- Takes a mower's charging current from a sprung contact leaf outside, through the wall of its sealed tub, to a lead inside.
- Datum: the leaf's outer face; distances run inward.
- Leaf: bronze, 0.5 thick, 4.3 hole; it bends away 7 mm from the hole's middle. The joint to it must not loosen.
- Socket floor to 3, tub wall to 9.3, both plastic, with holes of 4.4 and 4.5.
- O-ring 4 × 1.5 in a recess of the tub wall, from 3 to 5.
- Inside: an M4 ring terminal, 0.8 thick. No contact pressure may depend on the plastic.
- 5 A at 21 V; hose water and fertiliser outside.
- Two per mower, 40,000 a year.

Plastic creeps, so a terminal squeezed against the wall would slowly lose its contact. The stud is therefore long enough for two nuts that pinch the terminal between them. The wall takes 9.3 mm, and washer, spring washer, nut, terminal and lock nut take 9.1. With 20.5 mm under the head, 2 mm stand out.

It is a 4 mm shank with an 8 mm head. The leaf is soldered under that head, which stays well inside the leaf's bend. The first 7.5 mm stay plain, because an O-ring would leak along a thread, and the M4 thread is rolled behind them. A 3 mm hexagon socket in the head lets a key hold the stud from outside while the nuts are turned.

Brass heads well, solders well and carries 5 A easily: about 0.6 A/mm² in the thread's core. Nickel plating keeps fertiliser off it.

CAD program (build123d, mm):

```python
"""Contact stud. Takes the charge through the tub's wall: its leaf is soldered under its head, and an O-ring seals on its plain shank. The leaf's outer face is z = 0, and inward is -z."""

import math
from build123d import *

CUT = Mode.SUBTRACT


def mitres(points, closed=False):
    """At each point of an anticlockwise line, the shift that moves the line outward by 1."""
    spots = [Vector(*p[:2]) for p in points]
    ways = [(b - a).normalized() for a, b in zip(spots, spots[1:] + spots[:closed])]
    outs = [Vector(w.Y, -w.X) for w in ways]
    pairs = zip(outs[-1:] + outs, outs) if closed else zip(outs[:1] + outs, outs + outs[-1:])
    return [(a + b) / (1 + a.dot(b)) for a, b in pairs]


def outline(corners, grow=0.0, z=0.0):
    """The anticlockwise wire through corners (x, y) or (x, y, radius), moved outward by grow."""
    spots = [Vector(c[0], c[1], z) + m * grow for c, m in zip(corners, mitres(corners, True))]
    turns = []
    for k, p in enumerate(spots):
        a, b = (spots[k - 1] - p).normalized(), (spots[(k + 1) % len(spots)] - p).normalized()
        r = corners[k][2] if len(corners[k]) > 2 else 0
        r = r and max(r + (grow if b.cross(a).Z > 0 else -grow), 0.3)
        half = math.acos(max(-1, min(1, a.dot(b)))) / 2
        turns.append((p + a * (r / math.tan(half)), p + (a + b).normalized() * (r / math.sin(half) - r), p + b * (r / math.tan(half))) if r else (p,))
    edges = []
    for here, there in zip(turns, turns[1:] + turns[:1]):
        edges += [Edge.make_three_point_arc(*here)] if len(here) == 3 else []
        edges.append(Edge.make_line(here[-1], there[0]))
    return Wire(edges)


def sketch(corners, plane=Plane.XY, grow=0.0):
    return plane * Face(outline(corners, grow))


def turned(corners, mode=Mode.ADD):
    """Adds or cuts the body of revolution of a half section (r, z), at the current locations."""
    add(Solid.revolve(sketch(corners, Plane.XZ), 360, Axis.Z), mode=mode)


POST_HEAD = (8, 3)
POST_THREAD = (4, 20.5)
POST_SOCKET = (3, 2)

(head, high), (d, length) = POST_HEAD, POST_THREAD
with BuildPart() as stud:
    turned([(0, -length), (d / 2, -length), (d / 2, 0), (head / 2, 0), (head / 2, high - 0.6), (head / 2 - 0.6, high), (0, high)])
    with BuildSketch(Plane.XY.offset(high)):
        RegularPolygon(POST_SOCKET[0] / 2, 6, major_radius=False)
    extrude(amount=-POST_SOCKET[1], mode=CUT)

result = stud.part
```
